- Connects a 70 mm² motor cable, with an M8 cable lug, to the blowout coil of a 160 A contactor pole.
- Datum: the axis of the blowout core, which crosses the pole, and the pole's middle.
- Cable hole: 27 mm ahead of the axis and 6.5 mm below it, in an upright face.
- Sideways room: from 9 to 13.2 mm left of the middle, between a fibre flange and a fibre washer. The washer is 19 mm across and backed by a steel plate.
- It must pass the core's insulating sleeve, 12 mm across, above a moulded base 18 mm below the axis.
- Coil end: 16 mm wide, centred, underside 7 mm above the axis, free from 14 to 28 mm behind it. The joint is brazed.
- A fitter may pull the cable with 150 N in any direction.
- Bare in dusty air at 40 °C. 6,000 a year.

The cable arrives beside the coil, while the coil's end lies across the pole behind the core. A 4 mm copper blade stands on edge in the 4.2 mm side room, passes under the core, then bends over to lap the coil's end. It is laser-cut and bent, and tinned after brazing.

An open notch clears the sleeve by 0.1 mm. Below it remains a neck 11.9 mm high: 160 A / (11.9 × 4) = 3.4 A/mm², the tightest section. The lap is 14 mm long, which gives the braze a broad face.

An upward pull bends the neck edgewise: 150 N × 29 mm / 94 mm³ = 46 MPa at its rear end. Sideways, the neck alone would see 150 × 29 / 32 = 136 MPa, too much for copper softened by brazing. The blade therefore lies close to the fibre washer, which backs it; this case still needs a test.

Round the 9 mm hole the blade is 18 mm wide, to seat the M8 cable lug.

The part in build123d (millimetres):

```python
"""Front lug. Passes under the core and laps the tail of the blowout coil."""

from math import copysign, radians, sin, tan
from build123d import *

BAR_L = 380
BASE_T = 4
STRIP_W, STRIP_T = 16, 6
EYE = (-89, 22)  # axis of the blowout core
CURL_R = 10
TAIL_END = -61
SLEEVE_D = 12
FLANGE_T = 1
LUG_T, LUG_W, LUG_LAP, LUG_HOLE, LUG_TIP, LUG_SLOPE, LUG_HOLE_D = 4, 18, 14, (-116, 15.5), 11, 8, 9  # for a cable lug M8
ALONG_Y = Plane.XZ  # sketches in x and z; offsets run toward -y
HANGING = (Align.CENTER, Align.CENTER, Align.MAX)


def outline(corners):
    """A face from its corners (a, b) or (a, b, radius)."""
    points, arcs, edges = [Vector(*c[:2]) for c in corners], [], []
    for corner, before, p, after in zip(corners, points[-1:] + points, points, points[1:] + points):
        back, on, r = (before - p).normalized(), (after - p).normalized(), sum(corner[2:])
        half = radians(back.get_angle(on)) / 2
        arcs.append((p + back * (r / tan(half)), p + (back + on).normalized() * (r / sin(half) - r), p + on * (r / tan(half))))
    for (_, _, last), (start, middle, end) in zip(arcs[-1:] + arcs, arcs):
        if (start - last).length > 1e-6:
            edges.append(Edge.make_line(last, start))
        if (end - start).length > 1e-6:
            edges.append(Edge.make_three_point_arc(start, middle, end))
    face = Face(Wire(edges))
    return face if face.normal_at().Z > 0 else -face


def band(path, thickness):
    """The section of a bent strip, from the corners and radii of its centre line."""
    points = [Vector(*c[:2]) for c in path]
    ways = [(b - a).normalized() for a, b in zip(points, points[1:])]
    sides = {1: [], -1: []}
    for corner, p, a, b in zip(path, points, ways[:1] + ways, ways + ways[-1:]):
        for side, row in sides.items():
            q = p + Vector(-(a + b).Y, (a + b).X) * (side * thickness / 2 / (1 + a.dot(b)))
            row.append((q.X, q.Y, *(r - side * copysign(thickness / 2, a.cross(b).Z) for r in corner[2:])))
    return outline(sides[1] + sides[-1][::-1])


def about(middle, width):
    return middle - width / 2, middle + width / 2


def prism(face, plane, start, end, taper=0, mode=Mode.ADD):
    """Extrudes a face between two offsets of a plane; a taper narrows it toward the end."""
    face = plane.offset(start) * face
    extrude(face if end > start else -face, abs(end - start), taper=taper, mode=mode)


def holes(plane, spots, diameter, depth=None):
    """Holes square to a plane: through all, or blind."""
    with Locations(*[plane.location * Pos(*spot) for spot in spots]):
        Cylinder(diameter / 2, depth or 2 * BAR_L, align=HANGING if depth else Align.CENTER, mode=Mode.SUBTRACT)


def spot(frame, *point):
    return (frame * Pos(*point)).position


x, lap_z = -STRIP_W / 2 - FLANGE_T - LUG_T / 2, EYE[1] + CURL_R - (STRIP_T + LUG_T) / 2
notch, root, lap = SLEEVE_D / 2 + 0.1, lap_z - 1.5 * LUG_T, (TAIL_END - LUG_LAP, TAIL_END)
arm = Location(LUG_HOLE, LUG_SLOPE)
tip_low, tip_high, low, high = (tuple(spot(arm, a, b * LUG_W / 2))[:2] for a, b in ((-LUG_TIP, -1), (-LUG_TIP, 1), (10, -1), (21, 1)))
blade = [(*tip_low, 2), (*low, 6), (EYE[0] - 6, BASE_T, 6), (lap[1], BASE_T, 3), (lap[1], root), (lap[0], root), (lap[0], root - 1), (EYE[0] + notch, root - 1),
         (EYE[0] + notch, EYE[1] - notch, 4), (EYE[0] - notch, EYE[1] - notch, notch), (EYE[0] - notch, high[1], 2), (*tip_high, 2)]
with BuildPart() as lug:
    prism(outline(blade), Plane.YZ, *about(x, LUG_T))
    prism(band([(x, root - 1), (x, lap_z, 1.5 * LUG_T), (STRIP_W / 2, lap_z)], LUG_T), ALONG_Y, -lap[1], -lap[0])
    holes(Plane.YZ, [LUG_HOLE], LUG_HOLE_D)

result = lug.part
```
